In an optical module, a driver chip gives off 0.45 W and must pass it to the metal housing, whose case runs at up to 70 °C.

Datum: the floor of a square pocket in the housing.
- Pocket: 4.8 mm square, corners 0.5 mm in radius, 0.5 mm deep.
- Chip: 4.0 mm square, centred over the pocket, its face 1.55 mm above the floor. It is soldered to a thin board, so the part between must stay soft and take up the spread of board, solder and casting.
- It is laid in loose before the board comes down on it.
- 200,000 a year.

A rigid bridge would either miss the chip or push on its solder joints. A soft sheet of ceramic-filled silicone reaches the chip and presses on it, and so on its joints, only gently. At 2.0 mm thick it is squeezed by 0.45 mm, or 22 percent, in the 1.55 mm gap, so it still touches both faces when the gap grows by a few tenths.

The sheet is 4.5 mm square. That covers the chip with 0.25 mm to spare on each side and drops into the pocket with 0.15 mm of play a side. The corners are rounded by 0.5 mm, like the pocket's. A plain outline like this is cut from sheet on a rule die.

The model, in CadQuery:

```python
"""Thermal pad."""

import cadquery as cq

PAD = 4.5
PAD_T = 2.0
PAD_R = 0.5

result = (
    cq.Workplane("XY")
    .rect(PAD, PAD)
    .extrude(PAD_T)
    .edges("|Z")
    .fillet(PAD_R)
)
```
